When a vacuum pump stops, a rubber-faced disc rises against this ring and keeps air out of the customer's vessel. Datum: the cylinder's flat pad, on the valve's axis, heights upwards.
- The ring stands loose on the pad, over a 38 mm pocket.
- The inlet flange covers it with a recess 44 mm in diameter and 11 mm deep, with a 28 mm throat above.
- The disc is 31 mm in diameter. Its face is 0.5 mm above the pad when open and must close after 4 mm of travel.
- A 2 mm cord O-ring must seal ring to flange, with 25% squeeze.
- A wire screen, 34 × 0.5 mm, lies on top, out of the flange's way.
- Closed, the disc is pressed up by one atmosphere. Open, the passage must not be tighter than the 19 mm inlet bore.
- Air, water vapour and oil film. 3,000 a year.

One atmosphere over a 28 mm opening is only 62 N, so strength does not choose the material. Aluminium 6061-T6 does not rust in damp air and turns quickly from bar, and every feature here is round.

The ring is 43.8 mm across and 10.9 mm high, a loose fit in the recess with 0.1 mm left above it. The sealing face is 4.5 mm above the pad, which gives the 4 mm travel. Its 28 mm hole lets the disc lap the face by 1.5 mm. The open gap is then π × 28 × 4 = 352 mm², against 284 mm² for the inlet bore.

Below the face the ring opens to 38 mm, so gas has 3.5 mm to pass round the disc. Outside, a ledge at 9.5 mm carries the O-ring in a 1.5 mm space. A pocket 34.4 mm wide and 0.5 mm deep sinks the screen flush with the top.

CAD program (CadQuery, mm):

```python
"""Valve seat. It stands loose on the cylinder's pad under the inlet flange, with the screen lying in its top."""

import cadquery as cq

GROOVE_H = 1.5
VALVE_ROOM = 38
VALVE_FLOOR = 8
RECESS = 11
THROAT_D = 28
RECESS_D, SEAT_H, SEAT_RING, SCREEN_D, SCREEN_T, FACING_T, LIFT = 44, RECESS - 0.1, 38, 34, 0.5, 0.5, 4
DISC_T = 1
STEM_L = 7
SEAT_FACE = LIFT - VALVE_FLOOR + STEM_L + DISC_T + FACING_T


def seat_profile():
    """The outside, with the rebate of the O-ring."""
    r, ledge = RECESS_D / 2 - 0.1, RECESS - GROOVE_H
    return [(SEAT_RING / 2, SEAT_H), (SEAT_RING / 2, ledge), (r, ledge), (r, 0)]


result = (
    cq.Workplane("XZ")
    .polyline([(THROAT_D / 2, 0), *reversed(seat_profile()), (THROAT_D / 2, SEAT_H)])
    .close()
    .revolve(360, (0, 0, 0), (0, 1, 0))
    .copyWorkplane(cq.Workplane("XY"))
    .circle(VALVE_ROOM / 2)
    .cutBlind(SEAT_FACE)
    .copyWorkplane(cq.Workplane("XY", origin=(0, 0, SEAT_H)))
    .circle((SCREEN_D + 0.4) / 2)
    .cutBlind(-SCREEN_T)
)
```
